Every motor must carry its ratings for life on a flat, painted aluminium side. Two M2.5 screws with 4.5 mm heads hold the plate, 65 mm apart on its long centreline. The marking needs a clear field of at least 55 × 22 mm between the heads. Coolant, oil and wiping cloths reach the plate, and it carries no load. Plan for 1500 a year.

Coolant and wiping would attack a printed label, so I use bare 304 stainless sheet. At 0.8 mm it lies flat between two screws and can be marked without buckling.

The plate is 74 × 26 mm. That leaves 4.5 mm from each hole's centre to the end, and 60.5 mm between the screw heads for the marking. The holes are 2.9 mm, which takes up small errors in the tapped spacing.

The corners have a 1 mm radius, and tumbling dulls the edges, so cloths and hands don't catch. A laser cuts outline and holes in one go; 1500 plates don't justify a press tool.

The part in build123d (millimetres):

```python
"""Rating plate."""

import math
from build123d import *

CLEARANCE = {2.5: 2.9, 3: 3.4, 4: 4.5, 5: 5.5, 6: 6.6, 8: 9, 10: 11}  # ISO 273 medium
PLATE_L = 74
PLATE_H = 26
PLATE_T = 0.8
PLATE_SCREWS = 65
PLATE_M = 2.5


def polar(r, angle):
    return r * math.cos(math.radians(angle)), r * math.sin(math.radians(angle))


def circle_of(r, count, start=0):
    return [polar(r, start + 360 * k / count) for k in range(count)]


PLATE_HOLES = circle_of(PLATE_SCREWS / 2, 2)
UP = (Align.CENTER, Align.CENTER, Align.MIN)


def bore(points, d, z0, z1):
    with Locations(*((x, y, z0) for x, y in points)):
        Cylinder(d / 2, z1 - z0, align=UP, mode=Mode.SUBTRACT)


with BuildPart() as part:
    with BuildSketch():
        RectangleRounded(PLATE_L, PLATE_H, 1)
    extrude(amount=PLATE_T)
    bore(PLATE_HOLES, CLEARANCE[PLATE_M], 0, PLATE_T)

result = part.part
```
